After a motor's coils are in their slots, the slots must be closed so that no wire can work out into the turning rotor.

What it meets:
- Lined slot: 6.25 mm wide inside the liner at its narrow end, widening by 15° a side to 7.9 mm at 3 mm depth. The liner is 76 mm long and leaves the narrow end bare.
- Steel tooth tips cover that end except for a 2.2 mm mouth along the middle.
- Behind it, 370 wires of 0.315 mm press outward.
- The rotor's surface passes 1.3 mm from the slot's narrow end.

What it must do:
- go in lengthwise, after the wires
- insulate the wires from the tooth tips at 231 V, with no bare gap beside the liner
- withstand 130 °C and fix in the winding's varnish

Twelve go in each motor, so 120,000 are needed a year.

A flat strip would cover the mouth but leave a gap at each edge, where a wire could touch a tooth. This piece is therefore a shallow channel. Its back lies under the tooth tips and its two legs reach 3 mm down inside the liner, so the films overlap on both sides.

The legs spread by 15° a side to follow the slot. As the slot narrows towards the rotor, the wedge cannot pass out through the 2.2 mm mouth.

It is polyester film, cut on a steel-rule die and folded hot. At 0.35 mm it is stiff enough to be pushed in from the end and to span the mouth against the wires. The folds have a 0.8 mm outside radius. The length is 76 mm, equal to the liner's, so the insulation is closed all round as far as the wires' turn.

The part in build123d (millimetres):

```python
"""Slot wedge. A channel under the tooth tips, whose legs lap the liner's from the inside.

x is measured from the motor's axis, so the slot's narrow end is at x = 19; z = 0 is the middle of the wedge's length.
"""

from math import cos, pi, tan
from build123d import *

STACK_L = 70
SLOTS = 12
SLOT_TOP = 19
TOOTH_W = 3.3
LINER_T, LINER_OUT, WEDGE_T, WEDGE_R, WEDGE_LAP = 0.25, 3, 0.35, 0.8, 3


def slot_side(x, inset=0.0):
    return x * tan(pi / SLOTS) - (TOOTH_W / 2 + inset) / cos(pi / SLOTS)


def slot_neck(inset=0.0):
    """The lined slot's narrow end, from the tooth tips as far as the wedge's legs reach."""
    top, legs = SLOT_TOP + inset, SLOT_TOP + WEDGE_LAP
    with BuildSketch() as outline:
        Polygon(*[(x, side * slot_side(x, LINER_T + inset)) for x, side in ((top, -1), (legs, -1), (legs, 1), (top, 1))], align=None)
        fillet(outline.vertices().group_by(Axis.X)[0], WEDGE_R - inset)
    return outline.sketch


with BuildPart() as wedge:
    with BuildSketch():
        add(slot_neck())
        add(slot_neck(WEDGE_T), mode=Mode.SUBTRACT)
    extrude(amount=STACK_L / 2 + LINER_OUT, both=True)

result = wedge.part
```
